We need the upper plate of a drone's hub, 50 a year, tying together six arm roots at 60° steps from +x; each root has four M4 threads, 158 and 184 mm from the centre and 15.5 mm either side of the arm's line, and pushes inward with 1.3 kN at its design load. On the arm lines it also takes M3 posts at 94 and 171 mm, and at (100, -103) a mast with a 13 mm spigot and three M3 screws 10 mm from its middle, at 90, -45 and -135°. A 130 mm square circuit board under the centre must lift out through the plate, a hexagonal foam seal needs unbroken metal 115 to 123 mm from the centre at its flats (at 30°, 90° and so on), and the cover above leaves room to 192 mm at the arms and 163 mm midway between them.

Nearly all the load lies in the plate's own plane, so a flat laser-cut sheet does the job: 1.9 mm 6061-T6, anodised for outdoor use.

The board sets the opening. A 144 mm square leaves 7 mm on each side, and a hexagon widens it toward the arms.

What remains is a ring. Six inward pushes of 1.3 kN at 60° put the same 1.3 kN along it. The narrowest section lies on the y axis, where slots leave 12 + 19 + 11 = 42 mm of metal: 1,300 N / (42 x 1.9 mm²) = 16 MPa on average, before bending. That is low enough to allow the lightening slots. They end at 110 mm and start again at 129 mm, so the seal lies on whole metal.

The outline follows the cover's six noses and ends 191 mm out. Holes are 4.5 mm for M4 and 3.4 mm for M3, and the mast's spigot gets 13.2 mm.

The part in CadQuery (millimetres):

```python
"""Top plate."""

import math
import cadquery as cq

ARMS = range(6)
ARM_STEP = 60
PIVOT_R = 226
CLEAR = {2.2: 2.6, 2.5: 2.9, 3: 3.4, 4: 4.5}  # clearance holes
THIN = 1.9
HUB_NOSE, NOSE_HALF, HUB_SIDE, SIDE_HALF = 197, 29, 168, 42
TOP_OPENING, BOARD_ROOM = 74, 7  # the power board lifts out through the top plate, with its plugs and leads
DECK_POST_R = 94
CANOPY_POST_R = 171
MAST_AT = (100, -103)
MAST_D = 13
FOOT_SCREW_R = 10
FOOT_ANGLES = (90, -45, -135)
POWER_W = 130
ROOT_SCREWS = [(x, y) for x in (-68, -42) for y in (-15.5, 15.5)]


def polar(r, angle):
    return (r * math.cos(math.radians(angle)), r * math.sin(math.radians(angle)))


def ring(d, count=4, start=45):
    return [polar(d / 2, start + 360 / count * k) for k in range(count)]


def turn(point, angle):
    c, s = polar(1, angle)
    return (point[0] * c - point[1] * s, point[0] * s + point[1] * c)


def hexagon(half, radius):
    """Corners toward the arms."""
    return (
        cq.Workplane("XY")
        .polygon(6, 2 * half / math.cos(math.pi / 6))
        .extrude(THIN)
        .edges("|Z")
        .fillet(radius)
    )


def hub_outline(inset):
    """Six noses with hollow sides between them."""
    side = turn((HUB_SIDE, -SIDE_HALF), ARM_STEP / 2)
    rim = [turn(p, ARM_STEP * k) for k in ARMS for p in ((side[0], -side[1]), (HUB_NOSE, -NOSE_HALF), (HUB_NOSE, NOSE_HALF), side)]
    corners = []
    for a, b, c in zip(rim[-1:] + rim, rim, rim[1:] + rim[:1]):
        m, n = (cq.Vector(p[1] - q[1], q[0] - p[0]).normalized() for p, q in ((a, b), (b, c)))
        corner = cq.Vector(*b) + (m + n) * (inset / (1 + m.dot(n)))
        corners.append((corner.x, corner.y))
    return corners


ROOT_HOLES = [turn((PIVOT_R + x, y), ARM_STEP * k) for k in ARMS for x, y in ROOT_SCREWS]
DECK_POSTS, CANOPY_POSTS = ring(2 * DECK_POST_R, 6, 0), ring(2 * CANOPY_POST_R, 6, 0)
FOOT_SCREWS = [polar(FOOT_SCREW_R, angle) for angle in FOOT_ANGLES]
MAST_HOLES = [(MAST_AT[0] + x, MAST_AT[1] + y) for x, y in FOOT_SCREWS]

board_opening = (
    cq.Workplane("XY")
    .rect(POWER_W + 2 * BOARD_ROOM, POWER_W + 2 * BOARD_ROOM)
    .extrude(THIN)
    .edges("|Z")
    .fillet(8)
)

plate = (
    cq.Workplane("XY")
    .polyline(hub_outline(6))
    .close()
    .extrude(THIN)
    .edges("|Z")
    .fillet(8)
    .cut(hexagon(TOP_OPENING, 15))
    .cut(board_opening)
    .pushPoints(ROOT_HOLES)
    .circle(CLEAR[4] / 2)
    .cutBlind(THIN)
    .pushPoints(CANOPY_POSTS + DECK_POSTS + MAST_HOLES)
    .circle(CLEAR[3] / 2)
    .cutBlind(THIN)
    .pushPoints([MAST_AT])
    .circle(MAST_D / 2 + 0.1)
    .cutBlind(THIN)
    .polarArray(98, 90, 360, 2)
    .slot2D(76, 24, 90)  # lightening
    .cutBlind(THIN)
    .polarArray(140, ARM_STEP / 2, 360, 6)
    .slot2D(40, 22, 90)
    .cutBlind(THIN)
)

result = plate
```
